- 3,000 a year, one for each servo motor's terminal box, to keep dust and splashes out (IP64).
- Box rim: 90 square, opening 84 square less a boss in each corner, whose sides lie 4.5 inward of the screw's centre. The lid is 92 square.
- M4 screws at the corners of an 80 square. They pass through the lid, and their holes are not sealed.
- Half-ring stops, 10 across, lie on the outer side of each screw and hold the joint at 1.7.
- The electrician opens the lid to connect the motor and must be able to close it again on the same seal.

Reopening rules out a liquid sealant, so this is a loose gasket. Closed-cell foam 2.5 thick is squeezed by a third in the 1.7 mm joint. It is cut from sheet on a steel-rule die, with no other work.

The outline is 91 square, half a millimetre past the rim on each side, with a strip 3.5 wide along the walls. The corners are cut off through the screws' centres. That leaves the outer side free for the stops and keeps an unbroken path of foam inside each screw, about 3.4 mm wide at its narrowest. The foam overhangs the box's boss, so beside the screw hole only 4.5 - 2.25 = 2.25 mm of it is squeezed; that width keeps water that follows a screw outside. Half a 4.5 mm hole at each cut corner fits round the screw and helps to place the gasket.

The model, in build123d:

```python
"""Lid gasket."""

import math
from build123d import *

GASKET_T = 2.5
BOX_W = 90
BOX_WALL = 3
LID_PITCH = 80
CLEARANCE = {3: 3.4, 4: 4.5, 5: 5.5, 6: 6.6}


def corners(length, width):
    return [(sx * length / 2, sy * width / 2) for sx, sy in ((1, 1), (-1, 1), (-1, -1), (1, -1))]


def mirrored(points):
    """A half outline followed by its mirror image about the second axis."""
    return points + [(-p[0], *p[1:]) for p in reversed(points)]


def outline(points, plane=Plane.XY):
    """A sketch through points (u, v), or (u, v, corner radius)."""
    if sum(a[0] * b[1] - a[1] * b[0] for a, b in zip(points, points[1:] + points[:1])) < 0:
        points = points[::-1]
    with BuildSketch() as sketch:
        Polygon(*[p[:2] for p in points], align=None)
        for radius in sorted({p[2] for p in points if len(p) > 2}):
            spots = [Vector(*p[:2]) for p in points if p[2:] == (radius,)]
            fillet([v for v in sketch.vertices() if any((Vector(v) - s).length < 1e-6 for s in spots)], radius)
    return plane * sketch.sketch


LID_SCREWS = corners(LID_PITCH, LID_PITCH)


def notched_square(width, boss, plane=Plane.XY):
    """The gasket's opening: a square less four corners, which reach inward of the screws' centres by boss."""
    edge, inner = width / 2, LID_PITCH / 2 - boss
    quarter = [(edge, inner, 1.5), (inner, inner, 3.5), (inner, edge, 1.5)]
    return outline(mirrored([(p[0], -p[1], p[2]) for p in reversed(quarter)] + quarter), plane)


with BuildPart() as gasket:
    with BuildSketch():
        Rectangle(BOX_W + 1, BOX_W + 1)
        Rectangle(math.hypot(LID_PITCH, LID_PITCH), math.hypot(LID_PITCH, LID_PITCH), rotation=45, mode=Mode.INTERSECT)  # it passes inside each screw and its stop
        add(notched_square(BOX_W - 2 * BOX_WALL, 6), mode=Mode.SUBTRACT)
        with Locations(LID_SCREWS):
            Circle(CLEARANCE[4] / 2, mode=Mode.SUBTRACT)
    extrude(amount=GASKET_T)

result = gasket.part
```
